- Two blocks tie vertical guide rods to a flat sampling comb, which moves up and down with them.
- Datum: the comb's top face and the rod's axis.
- Rod: 9.95 mm, standing on the comb, where an M5 screw from below holds its end.
- Comb: 8 mm thick and 26 mm wide here, with 4.5 mm holes 28 mm to each side of the rod.
- At the top of the stroke the block must meet a 25 mm plastic guide tube, whose end is then 17 mm above the comb.
- An 8 mm inductive switch looks down 32 mm to one side of the rod, its face 17.8 mm above the comb. It needs unbroken metal 0.8 mm below it.
- Loads: 90 N against the tube; 4 N m tilting the rod.
- 1,000 a year, in a damp laboratory.

This block does three jobs: it squares the rod, stops the stroke and is the switch's target. All three fit a plain rectangle, so I saw it from 6061 flat bar, mill it to size, and then only drill, tap and ream it. Anodising keeps damp off.

It is 26 mm wide, like the comb, and 17 mm high, which brings the top to the guide tube's end and 0.8 mm under the switch. The length of 78 mm reaches 39 mm from the rod; the switch covers 28 to 36 mm.

The rod's hole is reamed to 10 mm through the full height. With the rod's end pulled down on the comb, its 17 mm of length resists the 4 N m.

Two M4 threads, 56 mm apart, come from below and are blind. They leave 3.9 mm of solid metal on top, so the switch sees an unbroken face.

The part in CadQuery (millimetres):

```python
"""Rod block. Holds a guide rod square to the comb, and is the manifold's upper stop."""

import cadquery as cq

EDGE = 0.5  # lead-in chamfer on shaft ends and bores
SPINE_W = 26
GUIDE_ROD_D = 10
BLOCK_L, BLOCK_H, BLOCK_SCREWS = 78, 17, 56

# M4 blind tapped holes
d, pitch, depth = 4, 0.7, 10
core = round((d - pitch) * 20) / 20
core_depth = depth + 3 * pitch

block = (
    cq.Workplane("XY")
    .box(BLOCK_L, SPINE_W, BLOCK_H, centered=(True, True, False))
    .faces(">Z")
    .workplane(origin=(0, 0, 0))
    .hole(GUIDE_ROD_D)
    .faces("<Z")
    .edges("%CIRCLE")
    .chamfer(EDGE)
)

tap = (
    cq.Workplane("XZ")
    .polyline(
        [
            (0, 0),
            (d / 2, 0),
            (d / 2, depth),
            (core / 2, depth),
            (core / 2, core_depth),
            (0, core_depth + 0.3 * core),
        ]
    )
    .close()
    .revolve(360, (0, 0), (0, 1))
)

for s in (-1, 1):
    block = block.cut(tap.translate((s * BLOCK_SCREWS / 2, 0, 0)))

result = block
```
